- Seals and cushions the edge of a 16 mm polycarbonate roof sheet on its beam.
- Datum: mouth of the groove in the beam, which opens upward. The mouth is 5 mm wide between lips 1.5 mm thick. Behind them the groove is 9 mm wide, and its bottom is 5 mm below the mouth.
- The groove's outside is 12 mm wide, and it runs 2,990 mm.
- The sheet's underside is to lie 3 mm above the mouth, and covers the full width of the groove. Besides snow, only the soft fins of a second gasket, on top of the sheet, press it down.
- Snow presses with 0.35 N/mm. The sheet slides up to 10 mm lengthwise as it warms.
- It must go in by hand or roller and stay in while the sheet slides.
- Sun, rain and frost; no plasticiser that attacks polycarbonate.
- Ten to a roof, 20,000 a year.

EPDM stands weather and doesn't harm polycarbonate. One constant section means it can be extruded, cured and cut, here to 2,965 mm.

The foot has a 5 mm neck that fills the mouth. Below it a barb, 6.6 mm wide, catches 0.8 mm under each lip. The barb narrows to 3 mm at its tip, so a roller can press it in, and it ends 0.5 mm above the groove's bottom.

Above the mouth lies an 11 mm wide back, 2 mm thick, with four ribs 3 mm apart. The ribs stand 3.1 mm above the mouth and the sheet should leave 3 mm. They stand no higher because the roof can't press hard: snow gives 0.35 N/mm and the fins above about as much. If the back shares the squeeze evenly, four ribs of 1.5 mm mean width, in EPDM with a modulus of 3 N/mm2, give way by 0.7 / (3 x 6) x 3.1 = 0.12 mm under both, and by half of that without snow, so the sheet lies within 0.1 mm of its place. Ribs that stood 4 mm above the mouth would need 3 x 6 x 0.25 = 4.5 N/mm to be squeezed by 1 mm, and would hold the sheet about 0.8 mm too high. The designer of the gaskets across the sheet's ends is asked to end their ribs 3.1 mm above the mouth too, or they would hold it up there. Each rib narrows from 2 to 1 mm and gives before the back does. Four lines of contact also give water four barriers to cross.

CAD program (OpenSCAD, mm):

```openscad
// Rafter gasket.

$fn = 96;

DECK = 88;  // groove's bottom, above the beam's underside
SHEET_AT = 96;
GROOVE_H = 5;
GROOVE_T = 1.5;
NECK = 5;
GASKET_L = 2965;
GASKET_W = 11;
GASKET_BACK = 2;
FOOT_BARB = 0.8;
RIBS = 4;
RIB_PITCH = 3;
SQUEEZE = 0.1;  // snow and the fins above press no deeper

// Four ribs on a solid foot
module ribbed_gasket_section() {
    tip = SHEET_AT - DECK - GROOVE_H + SQUEEZE;
    foot = [
        [1.5, -GROOVE_T - 3],
        [NECK / 2 + FOOT_BARB, -GROOVE_T],
        [NECK / 2, -GROOVE_T],
        [NECK / 2, 0],
        [GASKET_W / 2, 0],
    ];
    ribs = [
        for (i = [0 : RIBS - 1])
            let (x = ((RIBS - 1) / 2 - i) * RIB_PITCH)
            each [[x + 1, GASKET_BACK], [x + 0.5, tip], [x - 0.5, tip], [x - 1, GASKET_BACK]]
    ];
    polygon(concat(
        foot,
        ribs,
        [for (i = [len(foot) - 1 : -1 : 0]) [-foot[i][0], foot[i][1]]]
    ));
}

length = GASKET_L;

linear_extrude(height = length, center = true)
    ribbed_gasket_section();
```
